- Bearing for the upright elbow joint of a hand-guided lift arm, one at each end of a sleeve.
- Sleeve: steel, 168 mm long, 50 mm bore, 75 mm outside.
- Pin: ground steel, 39.95 mm.
- Upper end: 6 mm between the sleeve's face and the outer arm, shared with a hardened washer 50 mm across and 2.5 mm thick. The lower end has a steel spacer 50 mm across.
- Load: 3.1 kN m of bending across the pair, and 1.8 kN of weight on the upper one.
- Turns 150° each way by hand. Some friction is welcome, since the loaded arm must not drift.
- Greased, dusty; 600 a year.

Friction is wanted here, so a plain bush suits better than a rolling bearing. Phosphor bronze carries the load greased. At 40 mm long, the pair's middles lie 128 mm apart, so each takes 3.1 / 0.128 = 24 kN, or 15 MPa on 40 × 40 mm.

A flange 3.5 mm thick fills what the washer leaves of the 6 mm gap. It carries the outer arm's weight, at about 3 MPa under the washer. At 62 mm across it covers the washer and stays inside the sleeve's rim.

The bush is turned from hollow bar, with seat and bore in one chucking so that they run true. The seat is 0.09 mm over the sleeve's bore for the press fit. The sleeve gives by about a quarter of that, and pressing closes the hole by about 0.07 mm. Turned to 40.1, it ends at 40.03, with 0.08 mm of play on the pin, which still suits a slow, greased joint. The space left between the two bushes holds grease.

The model, in build123d:

```python
"""Elbow bush."""

from types import SimpleNamespace as Sizes
from build123d import *

LEAD = 0.5
ELBOW_BUSH = Sizes(pin=40, d=50, long=40, flange=62, flange_thick=3.5, press=0.09, closes=0.1)


def half_section(*points):
    """For a revolve about z: (diameter, z), or (diameter, z, chamfer); a negative chamfer is a radius."""
    with BuildSketch(Plane.XZ) as section:
        with BuildLine():
            Polyline(*[(p[0] / 2, p[1]) for p in points], close=True)
        make_face()
        for d, z, size in (p for p in points if len(p) == 3):
            (chamfer if size > 0 else fillet)(section.vertices().sort_by_distance((d / 2, z, 0))[0], abs(size))
    return section.sketch


b = ELBOW_BUSH

bore, seat = b.pin + b.closes, b.d + b.press
with BuildPart() as bush:
    revolve(half_section((bore, -b.long, LEAD), (seat, -b.long, LEAD), (seat, 0), (b.flange, 0), (b.flange, b.flange_thick, LEAD), (bore, b.flange_thick, LEAD)))

result = bush.part
```
